This is the wheel-side half of a greased indoor gearbox that drives one wheel of a small robot car; 10,000 are needed a year. With z on the wheel axis, z = 0 at the joint with the other half and +z toward the wheel, it must carry a 5.8 mm shaft journal at the origin (40 N sideways in a knock; a wheel hub 10 mm across from z = 10.6), hold a fixed 2 mm pin at x = -11.15 that ends at z = 11, and clear gears of 9.3 mm radius on both axes, up to z = 8. A motor 20.1 mm round, 15.1 mm across flats in z, with a 6.15 mm nose, lies along x in the joint plane with its face at x = -24.7, and is kept in by a strap that catches at x = -30, on a flat at z = 8.7; two M3 screws at x = -20, y = ±8.75 clamp the half against a plate at z = 9.4 that spans x = -26 to -14, and a deck lies along y = 11.6 on the left of the car and y = -11.6 on the right, where the same half is turned over. The other half has 1.5 mm holes for dowels at x = 8.7, y = ±8.9, and two 1.7 mm tapping screws come through it at x = -22.3, y = ±5.2 and end at z = 5.2.

Everything must open toward the joint, so one ABS moulding from a two-plate tool does it: the half neck, gear room and holes all draw along z. The floor is 1.3 mm thick and the long sides 1.8 mm.

The room's radius is 9.8 mm, about 0.5 mm outside the gears. Its rounded corners leave space for the M3 holes, with about 1 mm of wall. The neck wraps 11 mm of the motor in a seat 0.1 mm larger than the can, and carries a ramped hook for the strap.

The shaft runs in a plain 6 mm bore. An outside collar lengthens it to 1.8 mm behind the lead-in, so the knock gives 40 / (5.8 x 1.8) = 3.8 MPa. The pin is pressed into a 1.98 mm bore, and a boss 2.8 mm high gives it depth.

Two dowels at the far end and two screw pilots in front of the motor line up and close the halves.

CAD program (build123d, mm):

```python
"""Gearbox case. The wheel's side: it carries the shaft's bearing and the gear pin, the gears are stacked in it, and the screws bite in it."""

from build123d import *

BOX_HALF_H = 11.6
DRAFT, FINE_DRAFT = 1, 0.6
BRACKET_X = -20
FIXING_PITCH = 17.5
BOX_FRONT, BOX_REAR, BOX_HALF_W, BOX_CORNER, BOX_WALL = 11.2, -25, 9.4, 4, 1.3
NECK_END, NECK_R, NECK_HALF_W = -36, 11.4, 8.7
TAB_L, TAB_W, TAB_T, TAB_HOLE = 5, 5, 1.4, 2
HOOK_X, HOOK_L, HOOK_W, HOOK_H = -31.5, 3, 6, 1
FLOOR_Z = BOX_HALF_W - BOX_WALL
GEAR_ROOM_R, BULKHEAD_T, CHANNEL_W, CHANNEL_DEPTH = 9.8, 1.2, 6.2, 7
BOX_SCREWS = [(-22.3, y) for y in (-5.2, 5.2)]
PILOT_D = 1.4
PILOT_DEPTH = 6.8
FIXING_D = 3.1
DOWELS = [(8.7, y) for y in (-8.9, 8.9)]
DOWEL_D, DOWEL_H = 1.4, 2
CORINGS, CORING_D = [(-23.1, y) for y in (-9.4, 9.4)], 1.2
PIN_D = 2
PIN_L = 20
PIN_BOSS_D = 4.6
PIN_PRESS = PIN_D - 0.02
LEAD_IN = 0.3
IDLER_PIN_Z = -9
CASE_NUB_H = 2.8
SHAFT_D = 5.4
SHAFT_END = 18.4
JOURNAL_BORE = 6
MODULE = 0.5
SMALL_TEETH = 9
LARGE_TEETH = 36
MESH_IN = 0.1  # the load parts the gears by the play of their bores, so their axes stand closer
IDLER_X = MESH_IN - MODULE * (SMALL_TEETH + LARGE_TEETH) / 2
MOTOR_FACE_X = -24.7
MOTOR_D = 20.1
MOTOR_AF = 15.1
MOTOR_NOSE_D = 6.15
SEAT_PLAY = 0.1
BASE = (Align.CENTER, Align.CENTER, Align.MIN)
HANG = (Align.CENTER, Align.CENTER, Align.MAX)


def row(count, pitch):
    return [(k - (count - 1) / 2) * pitch for k in range(count)]


def grid(at, counts, pitches):
    return [(at[0] + x, at[1] + y) for x in row(counts[0], pitches[0]) for y in row(counts[1], pitches[1])]


FIXINGS = grid((BRACKET_X, 0), (1, 2), (0, FIXING_PITCH))


def flatted(diameter, across_flats):
    """A circle with two flats, above and below."""
    with BuildSketch() as section:
        Circle(diameter / 2)
        Rectangle(2 * diameter, across_flats, mode=Mode.INTERSECT)
    return section.sketch


def along_x(start, section):
    return Plane.YZ.offset(start) * section


def motor_seat(play, start, end):
    """Half of the motor's outline between two drafted ends."""
    with BuildPart() as seat:
        extrude(along_x(start, flatted(MOTOR_D + play, MOTOR_AF + play)), amount=end - start)
        with BuildSketch():
            with Locations(((start + end) / 2, 0)):
                Rectangle(end - start, 2 * MOTOR_D)
        extrude(amount=BOX_HALF_W, taper=DRAFT, mode=Mode.INTERSECT)
    return seat.part


def gear_room(grow=0):
    with BuildSketch() as room:
        with Locations((IDLER_X / 2, 0)):
            Rectangle(2 * (GEAR_ROOM_R + grow) - IDLER_X, 2 * (GEAR_ROOM_R + grow))
        fillet(room.vertices().group_by(Axis.X)[0], GEAR_ROOM_R + grow - 0.1)
        fillet(room.vertices().group_by(Axis.X)[-1], GEAR_ROOM_R + grow - 2)
    return room.sketch


def cored_holes(places, diameter, start, end, widens=False):
    """Round holes from z = start to end, with the draft of their core pins."""
    with BuildPart() as holes:
        with BuildSketch(Plane.XY.offset(start)):
            with Locations(places):
                Circle(diameter / 2)
        extrude(amount=end - start, taper=-FINE_DRAFT if widens else FINE_DRAFT)
    return holes.part


def gearbox_half():
    """What case and cover share. The parting face is z = 0 and the outside is up."""
    bulkhead = MOTOR_FACE_X + 0.15
    with BuildPart() as half:
        with BuildSketch() as plan:
            with Locations((BOX_REAR, 0)):
                Rectangle(BOX_FRONT - BOX_REAR, 2 * BOX_HALF_H, align=(Align.MIN, Align.CENTER))
            fillet(plan.vertices().group_by(Axis.X)[-1], BOX_CORNER)
        extrude(amount=BOX_HALF_W, taper=FINE_DRAFT)
        fillet(half.faces().sort_by(Axis.Z)[-1].edges(), 0.5)
        with BuildPart():
            extrude(along_x(NECK_END, flatted(2 * NECK_R, 2 * NECK_HALF_W)), amount=BOX_REAR + 1 - NECK_END)
            with BuildSketch():
                with Locations((NECK_END, 0)):
                    Rectangle(-NECK_END, 3 * NECK_R, align=(Align.MIN, Align.CENTER))
            extrude(amount=BOX_HALF_W, taper=DRAFT, mode=Mode.INTERSECT)
        with BuildSketch():
            with Locations((BOX_FRONT + TAB_L / 2 - 0.5, 0)):
                RectangleRounded(TAB_L + 1, TAB_W, 0.5)
            with Locations((BOX_FRONT + TAB_L / 2, 0)):
                Circle(TAB_HOLE / 2, mode=Mode.SUBTRACT)
        extrude(amount=TAB_T)
        # The strap rides up the hook's ramp and catches behind it
        with BuildSketch(Plane.XZ.shift_origin((HOOK_X, 0, NECK_HALF_W))):
            Polygon((-HOOK_L / 2, 0), (HOOK_L / 2, 0), (HOOK_L / 2, HOOK_H), (HOOK_L / 6, HOOK_H), align=None)
        extrude(amount=HOOK_W / 2, both=True)
        with BuildPart(mode=Mode.SUBTRACT) as room:
            extrude(gear_room(), amount=FLOOR_Z, taper=FINE_DRAFT)
            fillet(room.faces().sort_by(Axis.Z)[-1].edges(), 0.4)
        with BuildSketch():
            with Locations((bulkhead + BULKHEAD_T, 0)):
                Rectangle(GEAR_ROOM_R / 2, CHANNEL_W, align=(Align.MIN, Align.CENTER))
        extrude(amount=CHANNEL_DEPTH, taper=DRAFT, mode=Mode.SUBTRACT)
        add(motor_seat(SEAT_PLAY, NECK_END - 1, bulkhead), mode=Mode.SUBTRACT)
        with BuildSketch(Plane.YZ.offset(bulkhead - 1)):
            Circle((MOTOR_NOSE_D + SEAT_PLAY) / 2)
        extrude(amount=BULKHEAD_T + 2, mode=Mode.SUBTRACT)
        add(cored_holes(CORINGS, CORING_D, 0, FLOOR_Z), mode=Mode.SUBTRACT)
        add(cored_holes(FIXINGS, FIXING_D, 0, BOX_HALF_W, widens=True), mode=Mode.SUBTRACT)
    return half.part


def pin_nub(height):
    """The boss on the outside that takes an end of the gear pin."""
    with BuildPart() as nub:
        with BuildSketch(Plane.XY.offset(BOX_HALF_W)):
            with Locations((IDLER_X, 0)):
                Circle(PIN_BOSS_D / 2)
        extrude(amount=height, taper=DRAFT)
        fillet(nub.edges().group_by(Axis.Z)[-1], 0.6)
    return nub.part


with BuildPart() as case:
    add(gearbox_half())
    add(pin_nub(CASE_NUB_H))
    with Locations((0, 0, BOX_HALF_W)):
        Cylinder(JOURNAL_BORE / 2 + BOX_WALL, 0.8, align=BASE)
    Cylinder(JOURNAL_BORE / 2, SHAFT_END, align=BASE, mode=Mode.SUBTRACT)
    with Locations((IDLER_X, 0)):
        Cylinder(PIN_PRESS / 2, IDLER_PIN_Z + PIN_L, align=BASE, mode=Mode.SUBTRACT)
    chamfer(case.edges().filter_by(GeomType.CIRCLE).filter_by(lambda e: abs(e.arc_center.Y) < 0.01 and e.radius < SHAFT_D and abs(e.center().Z - FLOOR_Z) < 0.01), LEAD_IN)
    add(cored_holes(BOX_SCREWS, PILOT_D, 0, PILOT_DEPTH), mode=Mode.SUBTRACT)
    with Locations(DOWELS):
        Cylinder(DOWEL_D / 2, DOWEL_H, align=HANG)
    chamfer(case.edges().group_by(Axis.Z)[0], 0.3)

result = case.part
```
